- It carries a 17-pin socket and two air ports on a robot's elbow, and closes the opening behind them.
- Datum: the socket's centre; x to the right, y up, in mm, seen from inside the housing.
- Socket: M27 thread, 36 mm flange, nut 32 across flats.
- Two air ports: G 3/8, with hexagons of 24 in front and 22 behind.
- Housing: M4 threads at (-42, 33), (44, 33), (57, 3), (-2, -48) and (-42, -60).
- Opening in the housing: corners at (-44, -48), (-18, -48), (48, 2), (48, 27) and (-44, 27). All nuts must fit inside it.
- The housing's flat face is about 120 wide and 110 high, cut off on a slant at the lower right.
- Load: 100 N by hand on a plug. IP54, with a 1 mm rubber gasket.
- 300 a year.

Two air ports and a socket have to share a five-sided opening. I put one port at (33, 12) and the other at (-28, -28). There all the nuts clear the opening's edges, and the nearer port's hexagon still clears the socket's flange by about 3 mm. The holes are 28 and 17 mm.

The plate is 2 mm DC01, laser-cut and painted. A 100 N push at the socket, taken as on a beam between the upper screws 86 mm apart, gives 2.1 N m. The section through the socket's hole and the screw hole below it keeps about 65 mm of width, so the stress is near 50 MPa.

The outline follows the housing's face and takes in all five screws, with rounded corners. No two neighbouring screws are more than 93 mm apart, which keeps the gasket pressed along every side.

The part in FreeCAD (millimetres):

```python
"""User plate, seen from inside the housing. The origin is on the elbow joint's axis, so the socket's centre lies at (152, 60); z = 0 is the outer face."""

import math
import FreeCAD as App
import Part
from FreeCAD import Vector

CLEAR = {3: 3.4, 4: 4.5, 5: 5.5, 6: 6.6, 8: 9, 10: 11, 12: 13.5, 16: 18}
SHEET = 2
ELBOW_SOCKET = (152, 60)
ELBOW_AIR = [(185, 72), (124, 32)]
USER_PLATE_SCREWS = [(110, 93), (196, 93), (209, 63), (150, 12), (110, 0)]  # M4x10


def outline(*corners):
    """A face through corners; the third number rounds that corner."""
    points = [Vector(u, v, 0) for u, v, radius in corners]
    arcs = []
    for k, (u, v, radius) in enumerate(corners):
        corner = points[k]
        back = (points[k - 1] - corner).normalize()
        ahead = (points[(k + 1) % len(points)] - corner).normalize()
        half = back.getAngle(ahead) / 2
        reach = radius / math.tan(half)
        middle = corner + (back + ahead).normalize() * (radius / math.sin(half) - radius)
        arcs.append((corner + back * reach, middle, corner + ahead * reach))
    edges = []
    for k, (start, middle, end) in enumerate(arcs):
        edges.append(Part.Arc(start, middle, end).toShape())
        edges.append(Part.LineSegment(end, arcs[(k + 1) % len(arcs)][0]).toShape())
    return Part.Face(Part.Wire(edges))


def discs(d, *spots):
    return [Part.makeCylinder(d / 2, SHEET + 2, Vector(x, y, -1)) for x, y in spots]


def user_outline():
    """The plate for the user's socket and air ports."""
    return outline((102, -10, 6), (156, 2, 24), (186, 42, 40), (222, 58, 14), (203, 99, 8), (102, 99, 6))


plate = user_outline().extrude(Vector(0, 0, SHEET))
holes = discs(CLEAR[4], *USER_PLATE_SCREWS) + discs(28, ELBOW_SOCKET) + discs(17, *ELBOW_AIR)
result = plate.cut(holes)
Part.show(result)
```
